In a tool changer's air cylinder, a steel stem slides through the wall at the tool end. This part guides and seals it. z = 0 is the mating face, with the tool on the positive side.

1. Stem: 8.95 mm before plating, nickel 0.01 mm thick, 8 mm stroke, greased.
2. Seat in the body: 14.00 mm bore from z 0.8 to a shoulder at z −2.3 that faces the cylinder.
3. A coil spring, 16.6 mm inside, surrounds the part behind the shoulder.
4. The piston comes forward to z −15.5.
5. At its rearmost, the cam on the stem widens at 45° from z −1.5 to 11 mm across at z −0.5, then at 20°.
6. Rod O-ring: 9 × 1.5 mm, low drag.
7. Air of 7 bar acts from the cylinder.
8. The piston, with 0.075 mm of radial room, must not touch its wall. At its rearmost, its land reaches back to z −19.8; a 9.0 mm bore centres it on the stem.
9. 1,500 a year.

Phosphor bronze runs well on a plated stem, and everything that must be concentric can be turned in one chucking.

A 14.04 mm nose presses into the seat from the cylinder side, so air pushes the shoulder home. Retaining compound on the nose seals the seat. Pressing closes the bore a little, so the guide bore begins 2.7 mm behind the shoulder, and a 9.2 mm relief lies in front of it.

The 9.0 mm guide bore runs from z −5 to −15, as long as the piston allows. The O-ring groove splits it into two lands that span 10 mm. Before plating, the stem can wander about 0.05 mm at the piston's land and the piston 0.025 mm on the stem, which together take up all the piston's room. Nickel 0.01 mm thick on the stem cuts the sum to about 0.045 mm, so the piston stays clear, but only on a plated stem.

The groove is 11.65 mm across. That leaves 1.35 mm for the 1.5 mm cord, a light 10% squeeze. A conical mouth, 12.35 mm wide, clears the cam, and the 15.6 mm outside leaves 0.5 mm to the spring.

CAD program (CadQuery, mm):

```python
"""Rod bush. Guides the cam's stem and holds its seal. Pressed in from the cylinder, so that the lock air pushes it against its shoulder."""

from math import radians, tan
import cadquery as cq

EDGE = 0.3  # broken edges and lead-ins
ROD_BORE = 9
SPRING_POCKET_Z = -2.3
GROOVE_W = 2
BUSH_NOSE_D = 14.04  # pressed in
BUSH_D = 15.6  # stands inside the lock spring
BUSH_FRONT_Z = 0.5
BUSH_REAR_Z = -15
BUSH_LAND_Z = -5  # where its bore begins, behind the length that the press fit closes
BUSH_RELIEF_D = 9.2  # clears the stem over that length
BUSH_MOUTH_D = 12.35  # clears the cam's lead
BUSH_MOUTH_ANGLE = 30
BUSH_MOUTH_Z = BUSH_FRONT_Z - (BUSH_MOUTH_D - BUSH_RELIEF_D) / 2 / tan(radians(BUSH_MOUTH_ANGLE))
BUSH_RELIEF_Z = BUSH_LAND_Z + (BUSH_RELIEF_D - ROD_BORE) / 2 / tan(radians(BUSH_MOUTH_ANGLE))
ROD_GROOVE_D = 11.65
ROD_GROOVE_Z = -8.5  # its middle
SEAT_LEAD = 0.1

nose, rim, relief, bore, groove = BUSH_NOSE_D / 2, BUSH_D / 2, BUSH_RELIEF_D / 2, ROD_BORE / 2, ROD_GROOVE_D / 2
groove_front, groove_rear = ROD_GROOVE_Z + GROOVE_W / 2, ROD_GROOVE_Z - GROOVE_W / 2

result = (
    cq.Workplane("XZ")
    .polyline([
        (rim - EDGE, BUSH_REAR_Z), (rim, BUSH_REAR_Z + EDGE), (rim, SPRING_POCKET_Z), (nose, SPRING_POCKET_Z),
        (nose, BUSH_FRONT_Z - EDGE), (nose - SEAT_LEAD, BUSH_FRONT_Z),
        # A mouth for the cam's lead, the relief behind the nose, two lands and the seal's groove
        (BUSH_MOUTH_D / 2, BUSH_FRONT_Z), (relief, BUSH_MOUTH_Z), (relief, BUSH_RELIEF_Z),
        (bore, BUSH_LAND_Z), (bore, groove_front), (groove, groove_front), (groove, groove_rear), (bore, groove_rear),
        (bore, BUSH_REAR_Z + EDGE), (bore + EDGE, BUSH_REAR_Z)])
    .close()
    .revolve(360, (0, 0, 0), (0, 1, 0))
)
```
